At each end of a mobile welding table, a rail ties two legs together and carries one end of a storage shelf. The datum is the rail's mid-length, on its axis 287 mm above the floor.
- Legs: inner faces 247.65 mm either side of the middle. A flange 9.53 mm thick lies between each leg and the rail's end.
- Stretcher: its flange, 127 x 63.5 mm, bears on the rail's inner side. Two M10 screws pass through the rail 47.5 mm either side of the middle, in sleeves 16 mm outside and 60.3 mm long, put in from the stretcher's side.
- Shelf: flat underside 31.75 mm above the axis. Two M5 screws, heads 9.5 mm, rise into its threads 158.8 mm either side of the middle. They are fitted from below.
- Loads: 0.29 kNm of bending from a leg, and 500 N from the shelf at mid-length.
- 800 needed yearly.

The shelf wants a flat seat and the stretcher a flat side, so the rail is square tube, 63.5 x 3.18 mm in S235. It is sawn to 476.24 mm, which fills the space between the two flanges, then drilled, welded to them and powder-coated.

Each shelf screw goes up through a 13 mm hole in the bottom wall. Its head stops inside the tube under a 6.5 mm hole in the top wall, so no screw head stands on the shelf.

For the stretcher, the inner wall has two 16.5 mm holes that admit the sleeves. The outer wall has 11 mm holes, and the sleeves seat against its inside face. The screws can then be tightened without denting the tube.

Stress is low. At a shelf screw, the weakest section, 0.31 kNm on about 12,000 mm³ gives 26 MPa.

The part in OpenSCAD (millimetres):

```openscad
// End rail.

$fn = 96;

PLATE = 9.53;
TUBE = 63.5;  // 2-1/2 in square tube
WALL = 3.18;
TUBE_R = 4.8;
CLEAR_10 = 11;  // clearance hole
SIDES = [-1, 1];
LEG_Y = 279.4;
FLANGE_BOLTS = 95;
SLEEVE_HOLE = 16.5;
RAIL_L = 2 * (LEG_Y - PLATE) - TUBE;
SHELF_HOLE_Y = 158.8;
SHELF_CLEAR = 6.5;  // screws from inside the tubes end below the shelf's face
KEY_HOLE = 13;
eps = 0.01;

module rounded_square(size, r) {
    offset(r = r)
        square(size - 2 * r, center = true);
}

// Down along -z from the outside of one wall, out through the opposite wall.
module wall_holes(d, access_d) {
    translate([0, 0, -TUBE - eps])
        cylinder(d = d, h = TUBE + 2 * eps);
    translate([0, 0, -2 * WALL])
        cylinder(d = access_d, h = 2 * WALL + eps);
}

// Along z from its middle; a flange is bolted to the +y wall, and the shelf to the +x wall.
module make_tube(length, bolts, shelf_holes) {
    difference() {
        linear_extrude(height = length, center = true)
            difference() {
                rounded_square(TUBE, TUBE_R);
                rounded_square(TUBE - 2 * WALL, TUBE_R - WALL);
            }
        for (z = bolts)
            translate([0, TUBE / 2, z])
                rotate([-90, 0, 0])
                    wall_holes(CLEAR_10, SLEEVE_HOLE);
        for (z = shelf_holes)
            translate([-TUBE / 2, 0, z])
                rotate([0, -90, 0])
                    wall_holes(SHELF_CLEAR, KEY_HOLE);
    }
}

make_tube(
    RAIL_L,
    [for (s = SIDES) s * FLANGE_BOLTS / 2],
    [for (s = SIDES) s * SHELF_HOLE_Y]
);
```
